A tether plug with an M30 x 1 outside thread is drawn on to a crawler's end by a ring that a crew turns with wet gloves, and which must never come off the crawler. The ring spins on a bronze bush, 24.7 mm outside, with a flange 27.5 x 1 mm; the bush is kept by a fixed 28 mm collar that begins 3.8 mm from the hull's end face. Pulling a jammed crawler out puts 2300 N through the ring, in sewage and grit. Annual need: 60.

The ring works as a union nut: an inner flange catches behind the bush and collar, and a thread pulls the plug in. It is turned from 316 with the knurl and thread cut in one chucking, so they run true to each other.

The flange is 2.5 thick with a 24.8 mm bore. With the bush's 1 mm flange that makes 3.5 in the 3.8 space, so the ring spins freely but stays captive. The pull shears the flange with 2300 / (π × 27.5 × 2.5) = 11 MPa.

The M30 x 1 thread is 5.5 long, with a 2 mm relief behind it for the tool to run out. At 10 wide and 43.5 across, the ring gives a gloved hand some leverage, and a diamond knurl of 1.2 pitch keeps the grip when wet. Both rims are chamfered, by 0.7 from the knurl's crests.

The part in CadQuery (millimetres):

```python
"""Coupling ring. The tether plug's union nut, with a diamond knurl from chamfer to chamfer."""

import math
import cadquery as cq

EDGE = 0.3  # edge break and lead-in
RING_D = 43.5
RING_WIDTH = 10
RING_CHAMFER = 0.7
KNURL_PITCH, KNURL_ANGLE, KNURL_DEPTH = 1.2, 30, 0.4  # DIN 82 RGE 1.2
KNURL_FOOT = 0.95  # share of the pitch that a point's foot takes up
RING_THREAD = (30, 1)  # its pitch
RING_FLANGE = 2.5
RING_RELIEF = (30.5, 2)
RING_BORE = 24.8


def corners(rows):
    """The (radius, height) corners of a turned outline, from rows (diameter, height) or (diameter, height, chamfer)."""
    plain = [cq.Vector(row[0] / 2, row[1]) for row in rows]
    points = []
    for k, (row, at) in enumerate(zip(rows, plain)):
        neighbours = (plain[k - 1], plain[(k + 1) % len(plain)])
        points += [at + (other - at).normalized() * row[2] for other in neighbours] if len(row) > 2 else [at]
    return [(point.x, point.y) for point in points]


def ring_rows(knurl_depth=0):
    relief, rim, edge = RING_FLANGE + RING_RELIEF[1], RING_D - 2 * knurl_depth, RING_CHAMFER - knurl_depth
    return [
        (RING_BORE, 0, EDGE), (rim, 0, edge), (rim, RING_WIDTH, edge), (RING_THREAD[0], RING_WIDTH),
        (RING_THREAD[0], relief), (RING_RELIEF[0], relief), (RING_RELIEF[0], RING_FLANGE), (RING_BORE, RING_FLANGE),
    ]


def knurl_point(width, length):
    """A pyramid on a diamond, pointing along +X; its foot is sunk a little into the rim."""
    x = RING_D / 2 - 1.1 * KNURL_DEPTH
    tip = cq.Vector(RING_D / 2, 0, 0)
    foot = [cq.Vector(x, y, z) for y, z in [(width / 2, 0), (0, length / 2), (-width / 2, 0), (0, -length / 2)]]
    outlines = [foot] + [[foot[k - 1], foot[k], tip] for k in range(4)]
    faces = [cq.Face.makeFromWires(cq.Wire.makePolygon(outline, close=True)) for outline in outlines]
    return cq.Solid.makeSolid(cq.Shell.makeShell(faces))


count, step = round(math.pi * RING_D / KNURL_PITCH), KNURL_PITCH / 2 / math.tan(math.radians(KNURL_ANGLE))
rows = int((RING_WIDTH - 2 * RING_CHAMFER) / step)
point = knurl_point(KNURL_FOOT * KNURL_PITCH, KNURL_FOOT * 2 * step)
ring = cq.Workplane("XZ").polyline(corners(ring_rows(KNURL_DEPTH))).close().revolve(360, (0, 0, 0), (0, 1, 0))
knurl = [
    point.moved(cq.Location((0, 0, RING_WIDTH / 2 + (k - (rows - 1) / 2) * step), (0, 0, 1), (k + 2 * j) * 180 / count))
    for k in range(rows)
    for j in range(count)
]

result = cq.Workplane(obj=ring.val().fuse(*knurl).clean())
```
